- Joins levers to the 25 mm steel shaft of a disconnector. One design must serve five places on the shaft.
- Datum: the middle of the part, along the shaft.
- At three places it carries two crank plates, each 4 mm thick, with their inner faces 7 mm either side of the datum. One of these three also carries a 6 mm plate against one end. At the other two places there is a 6 mm stop arm against one end.
- The shaft has a 6 mm cross hole 17 mm from the datum, for a spring pin 35 mm long.
- The shaft is pushed in from one end of the machine, through all five in turn.
- Worst load: a 250 N pull on the handle at 309 mm, against a stop or one jammed blade. That is 77 N m through a single part.
- Outdoors, behind the breaker's box.
- 5,000 a year.

Plates 4 to 6 mm thick are too thin to hold a pin, so they are welded to a thick tube and the tube is pinned to the shaft. S235 welds well, and the paint goes on after welding.

The tube is 34 mm outside, which suits the 35 mm pin, and 25.1 mm inside. Its wall of 4.45 mm bears the pin. At the wall's mean diameter, 77 N m / 29.6 mm is 2.6 kN a side, and on 4.45 x 6 mm that makes 98 MPa, well below the steel's 235 MPa.

The length is 46 mm. The pin's hole, 17 mm from the middle, then ends 3 mm inside the end face and starts 3 mm beyond the crank plate. The flat ends also seat the 6 mm plates.

A long shaft has to find five bores in a row. Each mouth therefore opens by 0.55 mm a side over its first 1.5 mm, at both ends.

The model, in build123d:

```python
"""Hub."""

from build123d import *

LEAD_IN = (0.55, 1.5)  # 20 degrees: how much the mouth of a bore opens a side, and over what length
SWITCH_SHAFT_D = 25
HUB_D = 34
HUB_LONG = 46
HUB_PIN = 6
HUB_PIN_AT = 17
HUB_BORE = SWITCH_SHAFT_D + 0.1


def half_section(points, plane=Plane.XZ):
    """A closed outline through points (u, v) or (u, v, corner radius)."""
    with BuildSketch(plane) as section:
        with BuildLine():
            Polyline(*[point[:2] for point in points], close=True)
        make_face()
        for u, v, radius in (point for point in points if len(point) == 3):
            fillet(section.vertices().sort_by_distance((u, v, 0))[0], radius)
    return section.sketch


def stepped(start, *steps, bore=0, edge=0.5, lead_in=False):
    """Half the section of a turned piece: steps are (diameter, to z); both ends are chamfered, and the bore's mouths may have a lead-in."""
    points, z = [], start
    for diameter, to in steps:
        points += [(diameter / 2, z), (diameter / 2, to)]
        z = to
    first, last = points[0][0], points[-1][0]
    if edge:
        points = [(first - edge, start), (first, start + edge), *points[1:-1], (last, z - edge), (last - edge, z)]
    if lead_in:
        return half_section([(bore / 2, start + LEAD_IN[1]), (bore / 2 + LEAD_IN[0], start), *points, (bore / 2 + LEAD_IN[0], z), (bore / 2, z - LEAD_IN[1])])
    return half_section([(bore / 2, start), *points, (bore / 2, z)])


def cross_hole(diameter, z, angle=0):
    """A hole through the axis of the part that is being drawn."""
    with Locations(radial(z, angle, 0)):
        Hole(diameter / 2)


def radial(z, angle, radius):
    """On a hub, with the piece's Z pointing away from its axis."""
    return Pos(0, 0, z) * Rot(0, 0, angle) * Rot(0, 90, 0) * Pos(0, 0, radius)


with BuildPart() as hub:
    revolve(stepped(-HUB_LONG / 2, (HUB_D, HUB_LONG / 2), bore=HUB_BORE, lead_in=True), Axis.Z)
    cross_hole(HUB_PIN, HUB_PIN_AT)

result = hub.part
```
